Below the slew ring of a grapple hangs a welded frame that carries the shells. Design the plate that closes the frame's top and carries the ring's seat.

Measured from the slew axis:
1. Two frame sides stand below, 12 mm thick, 360 mm long, with outer faces at y = ±105.
2. The ring's seat, a disc of 332 mm, is welded on top. Its opening ends in flats at y = ±113, and the plate must shut the gear room there.
3. Twelve M12 screws on a 300 mm circle, every 30° from the x axis, go up into the ring from below. Their heads are 18 mm across.
4. An oil stem of 45 mm turns with the frame and passes through the middle. It is held from turning by an M10 screw head under the plate at y = 39.
5. Water must be able to leave the gear room.
6. Load: 15 kN down, 1,600 Nm of twist.
7. 300 a year.

The frame sides and the seat's flats almost settle the outline: 366 × 236 mm. Across, it reaches 13 mm past each frame side, which leaves a ledge for an outside weld, and 5 mm past the seat's flats, which shuts the gear in. It is laser-cut from 12 mm S355 and drilled after welding.

Six of the ring's screws fall on the plate and get 13.5 mm holes. The other six lie beside it and bear on the seat itself. Four of those come so close that their place is cut out of the edge with a radius of 15 mm, which keeps the weld away from their heads.

The middle hole is 50 mm. Around the 45 mm stem that leaves a 2.5 mm gap, through which the gear room drains. The M10 thread at y = 39 takes the screw that turns the stem.

The part in CadQuery (millimetres):

```python
"""Top plate."""

from math import cos, radians, sin
import cadquery as cq


def polar(r, angle, about=(0, 0)):
    return about[0] + r * cos(radians(angle)), about[1] + r * sin(radians(angle))


def circle_of(r, count, start=0):
    return [polar(r, start + 360 * k / count) for k in range(count)]


TOP_PLATE = (366, 236)
TOP_T = 12
STEM_HOLE, SCALLOP_R = 50, 15  # the gear drains round the stem; the scallops keep the weld off the seat screws
INNER_SCREWS = circle_of(150, 12)
ABOVE_PLATE = [p for p in INNER_SCREWS if abs(p[1]) < TOP_PLATE[1] / 2]
BESIDE_PLATE = [p for p in INNER_SCREWS if p not in ABOVE_PLATE]
BLOCK_SCREW = (0, 39)

plate = (
    cq.Workplane("XY")
    .rect(*TOP_PLATE)
    .extrude(TOP_T)
    .edges("|Z")
    .fillet(5)
    .faces(">Z")
    .workplane(origin=(0, 0, 0))
    .hole(STEM_HOLE)
    .pushPoints(BESIDE_PLATE)
    .hole(2 * SCALLOP_R)
    .pushPoints(ABOVE_PLATE)
    .hole(13.5)
    .pushPoints([BLOCK_SCREW])
    .hole(10)  # M10
)

result = plate
```
